The earth bar of a busway needs a solid connection to the housing wall behind it, good for 9 kA during 1 s. Coordinates: x from the bar's centre line, y rearward from its rear face, z up from its screw holes.

The bar is 40 mm wide, with two M6 screws at x = ±10, z = 0, driven from the front. The wall's inner face is at y = 21.5, with two M6 screws at x = ±17.5, z = 32, driven from behind. Nobody can hold a nut in between.

Two rails of the wall, from y = 7.5, leave a gap 53 mm wide. An insulating comb fills z = 23 to 35 as far back as y = 7.1. We build 1,500 a year, indoors, and want no dedicated tool for it.

Two parallel faces 21.5 mm apart, with their screws at different heights, call for a Z. It is laser-cut from 2 mm copper and bent twice, so it needs no tool of its own.

The lower leg lies on the bar and the upper one on the wall. The step between them crosses at z = 16, 6 mm below the comb. The width is 52 mm, as much as passes between the rails with 0.5 mm on each side.

Since no spanner reaches inside, all four holes are 8.7 mm and take pressed-in M6 clinch nuts. They lie 16 mm from the step's middle, clear of the bends, whose inner radius is 2 mm.

Across two holes 69 mm² remains. Even if all 9 kA passed there, 130 A/mm² would warm the copper by only about 120 K in 1 s. Tin plating protects the contact faces.

The part in OpenSCAD (millimetres):

```openscad
// Earth link. Here z = 0 is the step's middle, 16 mm above the bar's screws;
// x and y run from the bar's centre line and rear face.

$fn = 96;

DEPTH = 190;
WALL = 2.5;
RECESS_DEPTH = 13.5;
BAR_THICK = 5;
BAR_PITCH = 25;
EARTH_KEY = 5;  // how far the earth bar stands off the bars' even pitch
EARTH_Y = 2 * BAR_PITCH + EARTH_KEY;
LINK_WIDTH = 52;
LINK_THICK = 2;
LINK_LEG = 26;
LINK_RADIUS = 2;  // inside the bends
LINK_STEP = DEPTH / 2 - RECESS_DEPTH - WALL - EARTH_Y - BAR_THICK / 2;
LINK_HOLE_Z = 16;
LINK_BAR_X = 10;
LINK_WEB_X = 17.5;
CLINCH_HOLE = 8.7;

half = LINK_THICK / 2;
eps = 0.1;

function arc(c, r, from, to, n = $fn / 4) =
    [for (i = [0 : n]) let (a = from + (to - from) * i / n) c + r * [cos(a), sin(a)]];

module link_profile() {
    outer = LINK_RADIUS + LINK_THICK;
    low = [outer, half - outer];               // centres of the two bends
    high = [LINK_STEP - outer, outer - half];
    polygon(concat(
        [[0, -LINK_LEG]],
        arc(low, outer, 180, 90),
        arc(high, LINK_RADIUS, 270, 360),
        [[LINK_STEP - LINK_THICK, LINK_LEG], [LINK_STEP, LINK_LEG]],
        arc(high, outer, 360, 270),
        arc(low, LINK_RADIUS, 90, 180),
        [[LINK_THICK, -LINK_LEG]]
    ));
}

module link() {
    difference() {
        rotate([90, 0, 90])
            linear_extrude(LINK_WIDTH, center = true)
                link_profile();
        for (p = [[LINK_BAR_X, -LINK_HOLE_Z], [LINK_WEB_X, LINK_HOLE_Z]], side = [-1, 1])
            translate([side * p[0], -eps, p[1]])
                rotate([-90, 0, 0])
                    cylinder(d = CLINCH_HOLE, h = LINK_STEP + 2 * eps);
    }
}

link();
```
